A lamp's ball joint is locked by a hand-turned screw that pushes on the flat back of a steel wedge; take that back as Z = 0, with the screw's axis along Z. The screw runs in a captive M5 × 0.8 nut between Z = 2.1 and 4.8 and through a 5.3 mm hole in a wall whose outside is at Z = 8.7, and the wedge's flat ends 1.75 mm from the axis on one side. A plastic grip encloses the outer end from Z = 13.5 to 23.5 and must never turn on it at 0.6 N m, which thrusts with about 600 N; we need 100,000 a year, for indoor use with bare hands.

At this number the screw is cold-headed from C10C steel, with thread and knurl rolled and the whole plated against sweat.

The shank is 5 mm across and 15.5 mm long. A 0.75 mm chamfer leaves a flat point 3.5 mm across, the widest that stays wholly on the wedge's flat. At 600 N it presses with 62 MPa.

The grip needs something to hold, so the outer end is a head 7 mm across and 4.5 mm long with a knurl. At 0.6 N m the plastic round it sees a shear of only 600 / (2π × 3.5² × 4.5) = 1.7 MPa. The head ends at Z = 20, which leaves 3.5 mm of the grip's length to cover it.

CAD program (CadQuery, mm):

```python
"""Thumbscrew."""

import cadquery as cq

THUMB_D = 5
THUMB_L = 15.5
POINT_D = 3.5
THUMB_HEAD_D, THUMB_HEAD_L = 7, 4.5  # knurled

screw = (
    cq.Workplane("XY")
    .circle(THUMB_D / 2)
    .extrude(THUMB_L)
    .faces("<Z")
    .edges()
    .chamfer((THUMB_D - POINT_D) / 2)
)
head = (
    cq.Workplane("XY", origin=(0, 0, THUMB_L))
    .circle(THUMB_HEAD_D / 2)
    .extrude(THUMB_HEAD_L)
)

result = screw.union(head)
```
